- Backbone of a miniature two-jaw air gripper on a robot. Axes: x across, y toward the robot, z up from the back face.
- Robot: 10 mm clamp, 12 mm deep, and M5 air fitting, both on x 0, z 5.
- Two pistons, 8 mm bore along x at y 9.5, z 5. Each is 5.2 long, starts at centre and moves 3.0; 6 bar between them; seal lips reach x ±4.7.
- Two 4 mm jaws on 2 m6 × 8 dowels at (±6.3, -2.3). They open 12.5° and need stops there and 2° past closed. Closed, their inner faces pass 1.8 from the pivot, leaning 27° behind it and 29° ahead.
- Torsion spring round z, fitted wound: 7.5 inside, 9.3 outside, z 4 to 9.2, legs forward to radius 7.8.
- Cover disc 16.5 × 0.7, underside at z 9.3, hub 6.035.
- At most 25 wide, 12 thick, 10 g. 1,500 a year.

The mass limit rules out steel: this shape is 8.4 g in aluminium and would be 23.5 g. I mill it from 7075-T6 bar, turn the shank on it and hard anodise it for wear. 

At 10 mm thick, the wall round the pressurised part of the bore is 0.44 mm at its thinnest, beside the cover's recess: 0.6 MPa × 4 / 0.44 is 5.5 MPa. The bore is cut at 8.025 so that the coat brings it to 8. The dowel seats and the central hole are cut to their finished 2 H7 and 6 H7, so they must be plugged during anodising: the coat would close them by 0.025 and leave the dowels up to 0.033 too thick for their seats.

A 4.14 mm slot takes the jaws. The web left in it touches them only at two lands a side, more than 5 mm from the pivot, which are the stops. Where the slot breaks into the bore, a ramped scallop lets the seals in uncut, and it ends 1.2 mm outside the lips' travel.

The spring sits on a 7 mm arbor in a pocket whose 15° flanks keep it wound during fitting. The dowels rest on a 0.5 mm lip.

The model, in CadQuery:

```python
"""Body. Shank, cylinder and both cheeks in one piece."""

from math import acos, atan2, cos, degrees, radians, sin, tan
import cadquery as cq

BODY_W = 20
BODY_T = 10
MID = BODY_T / 2
SHOULDER_Y = 14.3
NOSE_R = 10.1
EDGE_CHAMFER = 0.75
CENTRE_HOLE_D = 6  # H7, the seat of the disc's hub
LEAD_IN, LEAD_ANGLE = 0.3, 30  # depth and slope of the lead-ins for seals, spring and hub
LEAD_SLOPE = tan(radians(LEAD_ANGLE))
EDGE_BREAK = 0.1
COAT = 0.025  # hard anodising of body and jaws; half grows outward, so a diameter changes by as much
SHANK_D = 9.98 - COAT
SHANK_L = 15
SHANK_CHAMFER = 0.4
SHANK_END_Y = SHOULDER_Y + SHANK_L
PORT_D, PORT_PITCH, PORT_DEPTH = 5, 0.8, 6  # ISO metric M5
PORT_DRILL_D = PORT_D - PORT_PITCH
PORT_DRILL_DEPTH = PORT_DEPTH + 3 * PORT_PITCH
PASSAGE_D = 1.5  # from the port to the middle of the bore
DRILL_POINT = 118
CYLINDER_D = 8
BORE_D = CYLINDER_D + COAT
BORE_Y = 9.5
BORE_LEAD = 0.35
RELIEF_D, RELIEF_OFFSET, RELIEF_DEPTH = 7, 0.85, 3.5  # a scallop on the slot's side only, which lets the seal's lip pass the slot's edges uncut
PIVOT_X, PIVOT_Y = 6.3, -2.3
PIN_SEAT_D = 2  # H7
PIN_LEAD_IN = 0.15
PIN_LIP_D, PIN_LIP_T = 1.6, 0.5
JAW_T = 4
SWING = 12.5  # from open until the teeth meet
OVERRUN = 2  # further travel to the closed stop, so that the teeth always meet first
JAW_WAIST = 1.8  # pivot to both inner faces
TAIL_FACE_ANGLE, SEAT_FACE_ANGLE = 27, 29  # lean of the inner face of the tail, and of the spring's seat
SLOT_W = JAW_T + 0.14
WEB_R = 4.5  # clears the jaws by 0.3
OPEN_LAND = 5.5  # along the jaw's inner face from the pivot; it runs on to the bore
CLOSED_LAND = (-5.3, -6.6)
DISC_T = 0.7
RECESS_D, RECESS_CHAMFER = 16.7, 0.3
RECESS_Z = BODY_T - DISC_T
ARBOR_D = 7
POCKET_R, POCKET_REACH, POCKET_CORNER_R, POCKET_Z = 5, 8.1, 0.8, 4
POCKET_FLANK = 15  # degrees; the flanks keep the spring wound as it goes in, 0.25 outside the seats of the open jaws
POCKET_LEAD_L, POCKET_LEAD_R = 5.8, 0.3  # length of the lead-in along each flank, and the radius in which it runs out


def polar(r, angle):
    return cq.Vector(r * cos(radians(angle)), r * sin(radians(angle)))


def in_body(point, turn=SWING):
    """Where a point of the right jaw lies in the body when the jaw has opened by that angle."""
    return cq.Vector(PIVOT_X, PIVOT_Y) + polar(1, turn) * point.x + polar(1, turn + 90) * point.y


def on_face(angle, along):
    """A point of the jaw's inner face that leans by that angle, so far from the pivot toward the tail."""
    return polar(-JAW_WAIST, -angle) + polar(along, 90 - angle)


def on_flank(distance, angle, y):
    """The point at y of a line that passes the origin at that distance and leans outward by that angle."""
    return cq.Vector((distance + y * sin(radians(angle))) / cos(radians(angle)), y)


def mirrored(point):
    return cq.Vector(-point.x, point.y)


PIVOTS = [(PIVOT_X, PIVOT_Y), (-PIVOT_X, PIVOT_Y)]
OPEN_FLANK = TAIL_FACE_ANGLE - SWING
OPEN_STOP = in_body(on_face(TAIL_FACE_ANGLE, OPEN_LAND))
CLOSED_STOP, PROW = (in_body(on_face(SEAT_FACE_ANGLE, along), -OVERRUN) for along in CLOSED_LAND)


def web_outline():
    """What the slot leaves of the body, as far back as the bore: a wedge round the central hole that widens into the cylinder."""
    land_end = on_flank(OPEN_STOP.dot(polar(1, -OPEN_FLANK)), OPEN_FLANK, BORE_Y)
    waist = [
        polar(WEB_R, degrees(atan2(stop.y, stop.x) + way * acos(WEB_R / stop.Length)))
        for stop, way in ((OPEN_STOP, -1), (CLOSED_STOP, 1))
    ]
    waist_middle = (waist[0] + waist[1]).normalized() * WEB_R
    return (
        cq.Workplane("XY", origin=(0, 0, MID))
        .moveTo(land_end.x, land_end.y)
        .lineTo(OPEN_STOP.x, OPEN_STOP.y)
        .lineTo(waist[0].x, waist[0].y)
        .threePointArc(waist_middle, waist[1])
        .lineTo(CLOSED_STOP.x, CLOSED_STOP.y)
        .lineTo(PROW.x, PROW.y)
        .tangentArcPoint(mirrored(PROW), relative=False)
        .lineTo(-CLOSED_STOP.x, CLOSED_STOP.y)
        .lineTo(-waist[1].x, waist[1].y)
        .threePointArc(mirrored(waist_middle), mirrored(waist[0]))
        .lineTo(-OPEN_STOP.x, OPEN_STOP.y)
        .lineTo(-land_end.x, land_end.y)
        .close()
    )


def pocket_outline():
    """Room for the spring's coil, and for its legs to swing."""
    side = polar(POCKET_R, -POCKET_FLANK)
    corner = side + polar((POCKET_REACH**2 - POCKET_R**2) ** 0.5, -POCKET_FLANK - 90)
    return (
        cq.Workplane("XY", origin=(0, 0, POCKET_Z))
        .moveTo(side.x, side.y)
        .threePointArc((0, POCKET_R), mirrored(side))
        .lineTo(-corner.x, corner.y)
        .threePointArc((0, -POCKET_REACH), corner)
        .close()
    )


def pocket_lead_outline():
    """The lead-in of the pocket's rim lies POCKET_LEAD_R outside this: round the coil, and along both flanks."""
    r = POCKET_R - POCKET_LEAD_R
    side = polar(r, -POCKET_FLANK)
    end = side + polar(POCKET_LEAD_L, -POCKET_FLANK - 90)
    return (
        cq.Workplane("XY", origin=(0, 0, RECESS_Z))
        .moveTo(side.x, side.y)
        .threePointArc((0, r), mirrored(side))
        .lineTo(-end.x, end.y)
        .lineTo(end.x, end.y)
        .close()
    )


front = cq.Workplane("XY", origin=(0, 0, BODY_T))
floor = cq.Workplane("XY", origin=(0, 0, RECESS_Z))
back = cq.Workplane(cq.Plane((0, 0, 0), (-1, 0, 0), (0, 0, -1)))
shoulder = cq.Plane((0, SHOULDER_Y, MID), (1, 0, 0), (0, 1, 0))

# Chamfered block with a round nose
nose = (
    cq.Workplane("XZ")
    .polyline([
        (NOSE_R - EDGE_CHAMFER, 0), (BODY_W, 0), (BODY_W, BODY_T), (NOSE_R - EDGE_CHAMFER, BODY_T),
        (NOSE_R, BODY_T - EDGE_CHAMFER), (NOSE_R, EDGE_CHAMFER),
    ])
    .close()
    .revolve(180, (0, 0), (0, -1))
)
body = (
    cq.Workplane(shoulder)
    .rect(BODY_W, BODY_T)
    .extrude(-SHOULDER_Y - NOSE_R - 1)
    .edges("|Y")
    .chamfer(EDGE_CHAMFER)
    .cut(nose)
)

# Shank
shank = (
    cq.Workplane(shoulder)
    .circle(SHANK_D / 2)
    .extrude(SHANK_L)
    .faces(">Y")
    .edges()
    .chamfer(SHANK_CHAMFER)
)
body = body.union(shank)

# Air port and passage
point_depth = (PORT_DRILL_D - PASSAGE_D) / 2 / tan(radians(DRILL_POINT / 2))
port = (
    cq.Workplane("XY", origin=(0, SHANK_END_Y, MID))
    .polyline([
        (0, 0),
        (PORT_D / 2 + EDGE_BREAK, 0),
        (PORT_D / 2, -EDGE_BREAK),
        (PORT_D / 2, -PORT_DEPTH),
        (PORT_DRILL_D / 2, -PORT_DEPTH),
        (PORT_DRILL_D / 2, -PORT_DRILL_DEPTH),
        (PASSAGE_D / 2, -PORT_DRILL_DEPTH - point_depth),
        (PASSAGE_D / 2, BORE_Y - SHANK_END_Y),
        (0, BORE_Y - SHANK_END_Y),
    ])
    .close()
    .revolve(360, (0, 0), (0, 1))
)
body = body.cut(port)

# Cylinder bore, relieved where the slot runs into it
bore = (
    cq.Workplane("XZ", origin=(0, BORE_Y, MID))
    .polyline([
        (-BODY_W / 2, 0),
        (-BODY_W / 2, BORE_D / 2 + BORE_LEAD * LEAD_SLOPE),
        (-BODY_W / 2 + BORE_LEAD, BORE_D / 2),
        (BODY_W / 2 - BORE_LEAD, BORE_D / 2),
        (BODY_W / 2, BORE_D / 2 + BORE_LEAD * LEAD_SLOPE),
        (BODY_W / 2, 0),
    ])
    .close()
    .revolve(360, (0, 0), (1, 0))
)
relief_x = BODY_W / 2 - RELIEF_DEPTH
relief_end_x = relief_x - RELIEF_OFFSET / LEAD_SLOPE
relief = (
    cq.Workplane("XZ", origin=(0, BORE_Y - RELIEF_OFFSET, MID))
    .polyline([
        (-BODY_W / 2, 0),
        (-BODY_W / 2, RELIEF_D / 2),
        (-relief_x, RELIEF_D / 2),
        (-relief_end_x, RELIEF_D / 2 - RELIEF_OFFSET),
        (relief_end_x, RELIEF_D / 2 - RELIEF_OFFSET),
        (relief_x, RELIEF_D / 2),
        (BODY_W / 2, RELIEF_D / 2),
        (BODY_W / 2, 0),
    ])
    .close()
    .revolve(360, (0, 0), (1, 0))
)
body = body.cut(bore).cut(relief)

# Jaw slot, open into both ends of the bore
slot = (
    cq.Workplane("XY")
    .box(2 * BODY_W, BORE_Y + 2 * NOSE_R, SLOT_W, centered=(True, False, True))
    .translate((0, -2 * NOSE_R, MID))
    .cut(web_outline().extrude(SLOT_W / 2, both=True))
)
body = body.cut(slot)

# Recess for the disc
body = (
    body.copyWorkplane(front)
    .hole(RECESS_D, DISC_T)
    .faces(">Z")
    .edges(cq.selectors.RadiusNthSelector(0))
    .chamfer(RECESS_CHAMFER)
)

# The spring's pocket and its arbor, each with a lead-in
pocket = pocket_outline().extrude(BODY_T).edges("|Z").edges("<Y").fillet(POCKET_CORNER_R)
pocket_lead = (
    pocket_lead_outline()
    .offset2D(POCKET_LEAD_R + LEAD_IN * LEAD_SLOPE)
    .extrude(-2 * LEAD_IN, taper=LEAD_ANGLE)
)
arbor = (
    cq.Workplane("XZ")
    .polyline([
        (0, POCKET_Z),
        (ARBOR_D / 2, POCKET_Z),
        (ARBOR_D / 2, RECESS_Z - LEAD_IN),
        (ARBOR_D / 2 - LEAD_IN * LEAD_SLOPE, RECESS_Z),
        (0, RECESS_Z),
    ])
    .close()
    .revolve(360, (0, 0), (0, 1))
)
body = body.cut(pocket).cut(pocket_lead).union(arbor)

# Central hole and pin seats
body = (
    body.copyWorkplane(floor)
    .cskHole(CENTRE_HOLE_D, CENTRE_HOLE_D + 2 * LEAD_IN * LEAD_SLOPE, 2 * LEAD_ANGLE)
    .faces("<Z")
    .edges(cq.selectors.RadiusNthSelector(0))
    .chamfer(EDGE_BREAK)
)
body = (
    body.copyWorkplane(floor)
    .pushPoints(PIVOTS)
    .cskHole(PIN_SEAT_D, PIN_SEAT_D + 2 * PIN_LEAD_IN, 90, RECESS_Z - PIN_LIP_T)
    .copyWorkplane(back)
    .pushPoints(PIVOTS)
    .cskHole(PIN_LIP_D, PIN_LIP_D + 2 * PIN_LEAD_IN, 90)
)

result = body
```
